Inside a patient hoist, a servo motor drives a reducer on the same axis, and this part joins their shafts. Both shafts are 19 mm with 6 mm keys. Measured from the shoulder on the reducer's shaft, that shaft ends at 24 mm, the motor's begins at 26 mm, and the motor's front face lies at 63 mm. Spigots hold the two in line inside a housing of 60 mm bore, which has a 14 mm access hole at 18 mm from the shoulder. The motor's brake can put 6 N m through the joint, which turns at up to 4,500 rpm. The motor has to slide in last.

Spigots already line up the shafts, so a plain rigid sleeve will do, with no elastic element to wear or wind up. It is turned and reamed from C45 bar, and one broached keyway, 6 mm wide, runs right through for both keys.

At 60 mm long it reaches from the shoulder almost to the motor. The keys carry little: 6 N m at 9.5 mm radius is 630 N.

A single M6 set screw, 18 mm from the reducer's end, fixes the sleeve on the reducer's shaft and can be reached through the housing's hole. The motor's shaft stays free to slide in. The outside is 40 mm, which leaves 10.5 mm of wall, so a 10 mm set screw disappears inside it and nothing sticks out at speed. That also leaves 10 mm to the housing all round.

The model, in build123d:

```python
"""Winch coupling."""

import math
from build123d import *

BIG_SHAFT_D = 19
COUPLING_D, COUPLING_L = 40, 60
PITCH = {3: 0.5, 4: 0.7, 5: 0.8, 6: 1, 8: 1.25, 10: 1.5, 12: 1.75, 16: 2, 20: 1}  # M20 is the fine thread of bearing nuts
X = (1, 0, 0)
Y = (0, 1, 0)


def facing(point, out, x=None):
    """A place at point whose z looks along out."""
    return Location(Plane(origin=point, x_dir=x or (Y if abs(out[0]) > 0.9 else X), z_dir=out))


def outline(corners, plane=Plane.XY, bevel=False):
    """A face through corners (u, v); a third number rounds the corner, or chamfers it."""
    points, runs = [Vector(*c[:2]) for c in corners], []
    for k, corner in enumerate(corners):
        p = points[k]
        back, ahead = (points[k - 1] - p).normalized(), (points[(k + 1) % len(points)] - p).normalized()
        size, half = corner[2] if len(corner) > 2 else 0, math.radians(back.get_angle(ahead)) / 2
        leg = size if bevel or not size else size / math.tan(half)
        crown = p + (back + ahead).normalized() * (size / math.sin(half) - size) if size and not bevel else None
        runs.append((p + back * leg, crown, p + ahead * leg))
    edges = []
    for k, (start, crown, end) in enumerate(runs):
        if (start - runs[k - 1][2]).length > 1e-6:
            edges.append(Edge.make_line(runs[k - 1][2], start))
        if (end - start).length > 1e-6:
            edges.append(Edge.make_line(start, end) if crown is None else Edge.make_three_point_arc(start, crown, end))
    return upright(Face(Wire(edges)), plane)


def upright(face, plane):
    return (face if face.normal_at().Z > 0 else -face).moved(plane.location)


def section(*corners):
    """Half the section (r, z) of a round piece; a third number chamfers the corner."""
    return outline(corners, Plane.XZ, bevel=True)


def block(x, y, z, mode=Mode.ADD):
    """A box between the pairs of coordinates."""
    with Locations((min(x), min(y), min(z))):
        Box(abs(x[1] - x[0]), abs(y[1] - y[0]), abs(z[1] - z[0]), align=Align.MIN, mode=mode)


def bore(places, *steps, lead=0, point=False):
    """Holes that go down from places in steps (diameter, depth), with a lead-in chamfer, and a drill's point if blind."""
    rim, depth = [(0, 0)] + [(steps[0][0] / 2 + lead, 0)] * bool(lead), lead
    for d, down in steps:
        rim += [(d / 2, -depth), (d / 2, -down)]
        depth = down
    rim.append((0, -depth - point * steps[-1][0] / 2 * math.tan(math.radians(20))))
    with Locations(*places):
        add(Solid.revolve(section(*rim), 360, Axis.Z), mode=Mode.SUBTRACT)


def tapped(places, m, depth, through=False):
    if through:
        return bore(places, (m, depth))
    bore(places, (m, depth), (round(m - PITCH[m] + 0.01, 1), depth + 3 * PITCH[m]), point=True)


COUPLING_KEYWAY = (6, 2.8)


def ring(bore_d, outer_d, length, lead=0.3):
    with BuildPart() as part:
        revolve(section((bore_d / 2, 0, lead), (outer_d / 2, 0, lead), (outer_d / 2, length, lead), (bore_d / 2, length, lead)), Axis.Z)
    return part.part


with BuildPart() as sleeve:
    add(ring(BIG_SHAFT_D, COUPLING_D, COUPLING_L, 0.5))
    block((0, BIG_SHAFT_D / 2 + COUPLING_KEYWAY[1]), (-COUPLING_KEYWAY[0] / 2, COUPLING_KEYWAY[0] / 2), (0, COUPLING_L), Mode.SUBTRACT)
    tapped([facing((0, COUPLING_D / 2, 18), Y)], 6, 12, through=True)

result = sleeve.part
```
